One tower, standing on a rover's lid and carrying its camera head. Datum: tower centre on the lid, front -y.

Lid: screws on a 44.5 x 34.5 mm grid, middle left out. Camera cap: its spigot enters the top by 9 mm; screws 4 mm below the top, left and right.

Inside, on the rear wall, a sled 72.4 mm wide and 2.4 mm thick slides up to z 64.5. Its computer is 58.5 mm wide over the sockets. It stands between two fans, 40 x 40 x 7 mm, holes 32 mm apart, at z 29 in the side walls. A 4G stick with socket, 28 x 11.5 x 118 mm, stands at the front from z 5.

Each side has a servo, shaft outward at z 84.5: case 22.5 x 11.8 mm, holes 28 apart. At the rear are two 6.35 mm antenna sockets, a 10 mm microphone and a 16 mm ribbon entering at the top. Showers.

The stick sets the height: 5 mm below it, 118 mm of stick and socket, 1 mm of air and the cap's 9 mm spigot make 133 mm. The plan is 79 x 56 mm with 3 mm walls.

I print it in PLA, standing on its flange, with the grilles in the walls. The flange is 102 x 84 x 2.4 mm with a 1.5 mm blend at the wall's foot.

Width is tight at the fans. Flat on the walls they would leave 59 mm for a computer of 58.5 mm. Seats sunk 1.2 mm into each wall open that to 61.4 mm.

Two rails hold the sled against the rear wall with 0.3 mm play on each face. The walls are thickened by 4.5 mm behind the side servos, so that the ear screws have depth. Small holes in the front wall take cable ties for the stick. A notch in the rear wall's top, 30 mm wide and 6 mm deep, is the ribbon's sill.

Showers call for hoods over the fans: a bare 38 mm opening in each side wall would let rain in to the computer. One deep hood would bar the driver from the screws of fan and flange, so each grille is a stack of six narrow hoods, in one piece with the wall and open only downward. Their slots are 3.6 mm high and rise inward by 3.8 mm, so a drop that falls or flies level meets a slat, and runs back out. Fine spray can still ride in on the draught.

The hoods stand 2 mm proud of the wall. The heads of the flange's side screws begin 2.25 mm from it, so the driver still comes down past the hoods. Two screws on a diagonal hold each fan, with their heads in open 6.4 mm recesses; the other two corners stay undrilled, against rain.

Slats and rim slope at 45 degrees and print without support; a bar down the middle keeps the bridges under 18 mm. The slots leave the air about 440 mm2 in each wall. Some 8 W inside need 0.7 litres of air a second for a rise of 10 K. That is 1.5 m/s in the slots and costs a few pascals, which a 40 mm fan can give.

CAD program (CadQuery, mm):

```python
"""Tower, drawn in its place on the rover: front -y, z up from the floor. The brief's datum is at (0, -76, 189)."""

import cadquery as cq

TYRE_D = 130
AXLE_Z = TYRE_D / 2
HOUSING_HALF = 26
HOUSING_DROP = 3
HOUSING_Z = AXLE_Z - HOUSING_DROP
CHASSIS_TOP = HOUSING_Z + HOUSING_HALF
M3_CLEAR = 3.4
SMALL_CLEAR = 2.4
SERVO_PILOT = 1.6
BOX_H = 99
BOX_TOP = CHASSIS_TOP + BOX_H
LID_T = 2
LID_TOP = BOX_TOP + LID_T
TOWER_Y, TOWER_W, TOWER_D, TOWER_H, TOWER_WALL = -76, 79, 56, 133, 3
TOWER_TOP, TOWER_FRONT, TOWER_REAR = LID_TOP + TOWER_H, TOWER_Y - TOWER_D / 2, TOWER_Y + TOWER_D / 2
TOWER_X = TOWER_W / 2 - TOWER_WALL
FLANGE_W, FLANGE_D, FLANGE_T, FLANGE_BLEND, FLANGE_PITCH = 102, 84, 2.4, 1.5, (44.5, 34.5)
FLANGE_HOLES = [(i * FLANGE_PITCH[0], j * FLANGE_PITCH[1]) for i in (-1, 0, 1) for j in (-1, 0, 1) if i or j]
FAN_Z = 218
FAN_W = 40
FAN_PITCH = 32
GRILLE_D = 38
GRILLE_SPOKE = 2
LOUVRES, LOUVRE_PITCH, LOUVRE_GAP, LOUVRE_PROUD = 6, 5.3, 3.6, 2  # narrow hoods against rain; the flange's screws pass in front
FAN_HEAD = 6.4  # recess for a fan screw's head
FAN_SEAT, FAN_PLAY = 1.2, 0.3  # sunk in the walls, so that the computer's sockets pass
TIE_ZS = (292, 244)
TIE_X = 16.5
LOOSE_TIE_Z = 213
LOOSE_TIE_XS = (-11, 16)
TIE_HOLE = 2.6
SMA_X = 18
SMA_Z = 303
SMA_D = 6.35
MIC_AT = (22, 288)
MIC_D = 10
MIC_SEAT = 1.8
MIC_PORT = 4
CAP_SCREW_Z = TOWER_TOP - 4
HOOD_W = 30
SILL_DROP = 6
SILL_Z = TOWER_TOP - SILL_DROP
STACK_Z = 221
HAT_L = 65
SLED_T = 2.4
SLED_PLAY = 0.3
RAIL_W = 3
RAIL_T = 1.7
SERVO_L = 22.5
SERVO_SHAFT = 6
SERVO_EARS = 32
SERVO_PITCH = 28
SERVO_OPENING = 12.5
SERVO_PASS = 0.7
SERVO_MID = SERVO_L / 2 - SERVO_SHAFT
SERVO_HOLES = [(0, -SERVO_MID + s * SERVO_PITCH / 2) for s in (-1, 1)]
SIDE_SERVO_Z = 273.5
SIDE_BOSS = 4.5
FAN_SCREWS = [(e * FAN_PITCH / 2, -e * FAN_PITCH / 2) for e in (-1, 1)]
LOW = (True, True, False)


def servo_pocket(body):
    """The case goes in against the far end, so that its lead passes, and is then pushed back; its ears cover the gaps."""
    across = cq.Workplane("YZ", origin=(0, TOWER_Y, SIDE_SERVO_Z))
    case = across.center(0, -SERVO_MID).rect(SERVO_OPENING, SERVO_L + 2 * SERVO_PASS).extrude(TOWER_W / 2, both=True)
    pilots = (
        cq.Workplane("YZ", origin=(0, TOWER_Y, SIDE_SERVO_Z))
        .pushPoints(SERVO_HOLES)
        .circle(SERVO_PILOT / 2)
        .extrude(TOWER_W / 2, both=True)
    )
    return body.cut(case).cut(pilots)


inside, seat = TOWER_REAR - TOWER_WALL, FAN_W / 2 + FAN_PLAY
datum = (0, TOWER_Y, LID_TOP)

flange = cq.Workplane("XY", origin=datum).box(FLANGE_W, FLANGE_D, FLANGE_T, centered=LOW).edges("|Z").fillet(3)
column = cq.Workplane("XY", origin=datum).box(TOWER_W, TOWER_D, TOWER_H, centered=LOW).edges("|Z").fillet(2)
tower = (
    flange.union(column)
    .edges(
        cq.selectors.BoxSelector(
            (-TOWER_W / 2 - 0.5, TOWER_FRONT - 0.5, LID_TOP + FLANGE_T - 0.5),
            (TOWER_W / 2 + 0.5, TOWER_REAR + 0.5, LID_TOP + FLANGE_T + 0.5),
            boundingbox=True,
        )
    )
    .fillet(FLANGE_BLEND)
)
tower = tower.cut(cq.Workplane("XY", origin=datum).rect(2 * TOWER_X, TOWER_D - 2 * TOWER_WALL).extrude(TOWER_H))
tower = tower.cut(cq.Workplane("XY", origin=datum).pushPoints(FLANGE_HOLES).circle(M3_CLEAR / 2).extrude(FLANGE_T))

# fan grilles: hoods one above the other, whose slots rise inward at 45 degrees, and a bar down the middle
for s in (-1, 1):
    hood = cq.Solid.makeCone(
        GRILLE_D / 2 + 5,
        GRILLE_D / 2 + 5 - LOUVRE_PROUD,
        LOUVRE_PROUD,
        pnt=cq.Vector(s * TOWER_W / 2, TOWER_Y, FAN_Z),
        dir=cq.Vector(s, 0, 0),
    )
    tower = tower.union(cq.Workplane(obj=hood))
middle = (TOWER_X + FAN_SEAT + TOWER_W / 2 + LOUVRE_PROUD) / 2
for k in range(LOUVRES):
    rise = LOUVRE_PITCH * (k - (LOUVRES - 1) / 2)
    reach = ((GRILLE_D / 2) ** 2 - (abs(rise) + LOUVRE_GAP / 2) ** 2) ** 0.5
    for s in (-1, 1):
        slot = (
            cq.Workplane("XZ", origin=(0, TOWER_Y, FAN_Z + rise))
            .polyline(
                [
                    (s * (middle + u), v * LOUVRE_GAP / 2 - u)
                    for u, v in ((-TOWER_WALL, -1), (TOWER_WALL, -1), (TOWER_WALL, 1), (-TOWER_WALL, 1))
                ]
            )
            .close()
            .extrude(reach, both=True)
        )
        tower = tower.cut(slot)
for s in (-1, 1):
    spoke = cq.Workplane("XY", origin=(s * middle, TOWER_Y, FAN_Z)).box(
        TOWER_W / 2 + LOUVRE_PROUD - TOWER_X - FAN_SEAT, GRILLE_SPOKE, GRILLE_D
    )
    tower = tower.union(spoke)
tower = tower.cut(
    cq.Workplane("YZ", origin=(0, TOWER_Y, FAN_Z))
    .pushPoints(FAN_SCREWS)
    .circle(M3_CLEAR / 2)
    .extrude(TOWER_W / 2, both=True)
)
for s in (-1, 1):
    heads = (
        cq.Workplane("YZ", origin=(s * TOWER_W / 2, TOWER_Y, FAN_Z))
        .pushPoints(FAN_SCREWS)
        .circle(FAN_HEAD / 2)
        .extrude(s * LOUVRE_PROUD)
    )
    tower = tower.cut(heads)

# the fans' seats, and the rails for the sled
seats = (
    cq.Workplane("XZ", origin=(0, TOWER_Y, FAN_Z))
    .polyline(
        [
            (-TOWER_X - FAN_SEAT, -seat),
            (TOWER_X + FAN_SEAT, -seat),
            (TOWER_X + FAN_SEAT, seat),
            (TOWER_X, seat + FAN_SEAT),
            (-TOWER_X, seat + FAN_SEAT),
            (-TOWER_X - FAN_SEAT, seat),
        ]
    )
    .close()
    .extrude(seat, both=True)
)
tower = tower.cut(seats)
rail_y = inside - SLED_T - 2 * SLED_PLAY - RAIL_T / 2
rails = (
    cq.Workplane("XY", origin=(0, rail_y, LID_TOP))
    .pushPoints([(s * (TOWER_X - RAIL_W / 2), 0) for s in (-1, 1)])
    .rect(RAIL_W, RAIL_T)
    .extrude(STACK_Z + HAT_L / 2 - LID_TOP)
)
tower = tower.union(rails)

# side servos
top = -SERVO_MID + (SERVO_EARS + 3) / 2
foot = -SERVO_MID - (SERVO_EARS + 3) / 2
back = TOWER_X - SIDE_BOSS
for s in (-1, 1):
    boss = (
        cq.Workplane("XZ", origin=(0, TOWER_Y, SIDE_SERVO_Z))
        .polyline([(s * TOWER_X, top), (s * back, top), (s * back, foot), (s * TOWER_X, foot - SIDE_BOSS)])
        .close()
        .extrude(SERVO_OPENING / 2 + TOWER_WALL, both=True)
    )
    tower = tower.union(boss)
tower = servo_pocket(tower)

# cable ties
ties = (
    cq.Workplane("XZ", origin=(0, TOWER_FRONT, 0))
    .pushPoints([(s * TIE_X, z) for s in (-1, 1) for z in TIE_ZS] + [(x, LOOSE_TIE_Z) for x in LOOSE_TIE_XS])
    .circle(TIE_HOLE / 2)
    .extrude(-TOWER_WALL)
)
tower = tower.cut(ties)

# the sill that the ribbon lies over, antenna sockets, the microphone's seat and port, and the cap's screws
tower = tower.cut(
    cq.Workplane("XY", origin=(0, inside + TOWER_WALL / 2, SILL_Z)).box(HOOD_W, TOWER_WALL, SILL_DROP, centered=LOW)
)
tower = (
    tower.edges("|X")
    .edges(cq.selectors.BoxSelector((-HOOD_W, inside - 1, SILL_Z - 0.01), (HOOD_W, TOWER_REAR + 1, SILL_Z + 0.01)))
    .chamfer(0.8)
)
tower = tower.cut(
    cq.Workplane("XZ", origin=(0, TOWER_REAR, 0))
    .pushPoints([(s * SMA_X, SMA_Z) for s in (-1, 1)])
    .circle((SMA_D + 0.25) / 2)
    .extrude(TOWER_WALL)
)
tower = tower.cut(
    cq.Workplane("XZ", origin=(0, inside, 0)).pushPoints([MIC_AT]).circle((MIC_D + 0.3) / 2).extrude(-MIC_SEAT)
)
tower = tower.cut(
    cq.Workplane("XZ", origin=(0, TOWER_REAR, 0)).pushPoints([MIC_AT]).circle(MIC_PORT / 2).extrude(TOWER_WALL)
)
tower = tower.cut(
    cq.Workplane("YZ", origin=(0, TOWER_Y, CAP_SCREW_Z)).circle(SMALL_CLEAR / 2).extrude(TOWER_W / 2, both=True)
)

result = tower
```
